Two hydraulic cylinders close the jaws of a tree shear by pushing on one pin. The same pin pulls two links that move the opposite jaw. Design that pin. Along it, from its middle to either side, lie:

- the middle tine, to 9.5 mm, with a 45.2 mm hole;
- a rod eye, from 10 to 88 mm, with hardened steel bushes of 45 mm bore and 70 mm total length;
- a link's boss, from 88.5 to 140 mm, with the same bore;
- an outer tine, from 141 to 160 mm, with a 45.2 mm hole;
- the fixed frame plate, at 176 mm. It covers the pin's end while the jaws are open; with the jaws shut, the pin stands clear of the plate's edge and can be drawn past it.

Each rod pushes with 236 kN. The eyes and links swing on the pin under grease. It must not wander endwise, and it has to come out for service from either end. Yearly quantity: 150.

Each rod's bushes press on the pin with 235,600 / (45 x 70) = 75 MPa on average while they swing. That calls for a hard skin, and the bending between eyes and tines calls for a tough core. Tempered 42CrMo4, induction hardened and ground, gives both. Bending is estimated at up to 505 MPa, in the hardened skin.

The pin is one plain diameter, 44.95 mm, so it slides through every bore from either side. It is 320 mm long and ends flush with the outer tines.

A head would let the pin out at one end only. A retaining ring in a groove would fit, but a knock from a branch can spring it off. Each end has an M16 thread instead, 30 mm deep, for a bolt and a disc wider than the hole. With a disc of 4.8 mm and the bolt's head of 10 mm, they take 14.8 of the 16 mm that remain to the frame plate, so the disc must not be thicker. On the pin's axis the threads take almost nothing from its bending strength. Chamfers of 1.5 mm lead it through the bushes.

CAD program (build123d, mm):

```python
"""Crank pin."""

from math import hypot
from build123d import *

M16 = (16, 2, 14)
DRILL_POINT = 0.3  # height of a drill's cone, in diameters
PIN_D = 45
SHAFT_PLAY = 0.05
NEAR_OUT = 160  # from the pin's middle to the outer face of either outer tine
PIN_THREAD = 30


def chamfered(corners):
    """The points of a turned contour; a corner (r, z, size) is chamfered."""
    points = []
    for before, (r, z, *size), after in zip(corners[-1:] + corners[:-1], corners, corners[1:] + corners[:1]):
        for other in (before, after) if size else ():
            share = size[0] / hypot(other[0] - r, other[1] - z)
            points.append((r + (other[0] - r) * share, z + (other[1] - z) * share))
        if not size:
            points.append((r, z))
    return points


def section(corners):
    """Half the section of a round piece, to be revolved about z."""
    with BuildSketch(Plane.XZ) as half:
        Polygon(*chamfered(corners), align=None)
    return half.sketch


def drill_depth(thread, depth):
    """A blind tapped hole is drilled three pitches deeper than its thread."""
    return depth + 3 * thread[1]


def drilled(d, depth):
    with BuildPart() as hole:
        revolve(section([(0, 0), (d / 2, 0), (d / 2, -depth), (0, -depth - DRILL_POINT * d)]), Axis.Z)
    return hole.part


def tapped(thread, depth, deep=None):
    with BuildPart() as hole:
        add(drilled(thread[2], deep or drill_depth(thread, depth)))
        Cylinder(thread[0] / 2, depth, align=BELOW)
    return hole.part


BELOW = (Align.CENTER, Align.CENTER, Align.MAX)
FLIP = Rot(180, 0, 0)
PIN_R = (PIN_D - SHAFT_PLAY) / 2
CRANK_PIN = [(0, -NEAR_OUT), (PIN_R, -NEAR_OUT, 1.5), (PIN_R, NEAR_OUT, 1.5), (0, NEAR_OUT)]

with BuildPart() as pin:
    revolve(section(CRANK_PIN), Axis.Z)
    with Locations(Pos(0, 0, NEAR_OUT), Pos(0, 0, -NEAR_OUT) * FLIP):
        add(tapped(M16, PIN_THREAD), mode=Mode.SUBTRACT)

result = pin.part
```
